Rain must not pass the joint between a drone's round hull and either of its two covers. Please design the seal; both joints are alike, so we need 40 a year.

Measured from the body's axis, the hull's rim is flat from radius 90.5 to 97 mm. The cover faces it with a recess 2 mm deep, bounded outside at radius 95.8. Twelve round stops 6.4 mm across, on radius 90 every 30°, touch the hull, and an M3 screw passes through each, except at 0° on top; the hull's bosses there are 11 mm across. At 105° a peg 1.8 mm radially by 5 mm stands up from the rim, its inner face at radius 90.5.

The covers are printed plastic and not perfectly flat. They come off for service and go back on the same seal. It must stay soft at −30 °C.

Thin printed covers can't press hard, so the seal must follow an uneven face under little force. Closed-cell silicone foam does that, keeps water out of its cells and stays soft at −30 °C. At 3 mm thick it is squeezed by a third when the stops close the gap to 2 mm.

The ring runs from radius 91 to 95.6, 0.2 mm inside the recess's edge so that it drops in without folding. At each screw it widens to an 11 mm pad on the hull's boss, with a 7 mm hole round the stop. About 2 mm of foam is left on either side of the hole.

A notch 1.6 mm deep and 5.6 mm wide clears the peg. It opens to the inside, and 3 mm of unbroken foam remains outside it. The outline is flat, so it is laser-cut from sheet, with no die to pay for.

The part in CadQuery (millimetres):

```python
"""Cover gasket."""

import cadquery as cq

FIT = 0.3  # play beside a printed face
HULL_R = 97
FLANGE_R = 90.5
COVER_SCREW_R = 90
COVER_SCREWS = 12
BOSS_D = 11
KEY_ANGLE, KEY = 105, (1.8, 5, 5)  # a peg on each rim lets its cover sit one way only
GASKET_T = 3
COVER_LIP = 1.2
COVER_STOP_D = 6.4


def cover_key(play):
    """The outline of the peg on the hull's rims; with play, of its notch in cover and gasket."""
    return (
        cq.Workplane("XY")
        .polarArray(FLANGE_R + KEY[0] / 2, KEY_ANGLE, 360, 1)
        .rect(KEY[0] + 2 * play, KEY[1] + 2 * play)
    )


screw_spots = cq.Workplane("XY").polarArray(COVER_SCREW_R, 0, 360, COVER_SCREWS)
bosses = screw_spots.circle(BOSS_D / 2).extrude(GASKET_T)
holes = (
    cq.Workplane("XY")
    .polarArray(COVER_SCREW_R, 0, 360, COVER_SCREWS)
    .circle(COVER_STOP_D / 2 + 0.3)
    .extrude(GASKET_T)
)

gasket = (
    cq.Workplane("XY")
    .circle(HULL_R - COVER_LIP - 0.2)
    .circle(FLANGE_R + 0.5)
    .extrude(GASKET_T)
    .union(bosses)
    .cut(holes)
    .cut(cover_key(FIT).extrude(GASKET_T))
)

result = gasket
```
